Two spring-loaded helium valves in each machine are set on the bench by packing under their springs. Design the packing piece. Each valve normally holds two, so that its setting can go up or down, and 300 machines a year take 1,200.

It lies between the poppet's flat back and the spring, round a stem of 6.5 mm. Both springs are 10 mm outside; inside they measure 7.6 and 7.2 mm. In one valve the piece enters a bore of 10.5 mm at full lift; the poppet there has 0.1 mm a side in its guide, which is in line with that bore.

The springs have 4.4 and 5.2 N/mm and press with 31 and 45 N. Gas acts on 19.6 mm² in both valves. The second valve is set to 23 bar and must open below 24 bar, so one piece must change it by less than 1 bar. Helium with some oil surrounds it.

The thickness follows from the finest setting needed. A piece of 0.3 mm changes the stiffer spring by 0.3 × 5.2 = 1.56 N, and 1.56 N / 19.6 mm² = 0.8 bar. That is inside the 1 bar between setting and limit. In the other valve it makes 0.3 × 4.4 = 1.32 N, or 0.67 bar. At 0.4 mm the step would be 1.06 bar, which is too coarse.

The ring is 9.5 mm outside and has 0.5 mm a side in the 10.5 mm bore when centred. Its 7 mm hole passes the 6.5 mm stem and is smaller than either spring's inside, so the end coil rests on metal.

A ring as wide as the springs, 10 mm, could catch on the edge of the 10.5 mm bore and stop the valve short of full lift. The ring can lie 0.25 mm off the stem's axis, and the stem 0.1 mm off the bore's: 0.35 mm together, 0.1 mm more than the 0.25 mm a side that 10 mm would leave. At 9.5 mm the ring clears the edge by 0.15 mm even then. The end coils reach 0.25 mm past it all round, but the middle of their wire, on circles of 8.8 and 8.6 mm, still rests on it.

It is laser-cut from stainless 304 sheet, which needs no coat that would add to its thickness. Tumbling removes the burrs, since a burr under the spring would act as extra packing.

The part in build123d (millimetres):

```python
"""Bypass shim."""

from build123d import *

SHIM_T = 0.3
SHIM_D = 9.5  # enters the 10.5 bore even when it lies off centre
SHIM_BORE = 7


def rod(d, z0, z1, places=((0, 0),), mode=Mode.ADD):
    with Locations(*places), Locations((0, 0, (z0 + z1) / 2)):
        Cylinder(d / 2, abs(z1 - z0), mode=mode)


def bore(d, z0, z1, places=((0, 0),)):
    rod(d, z0, z1, places, Mode.SUBTRACT)


outside = SHIM_D
inside = SHIM_BORE
height = SHIM_T

with BuildPart() as part:
    rod(outside, 0, height)
    if inside:
        bore(inside, 0, height)

result = part.part
```
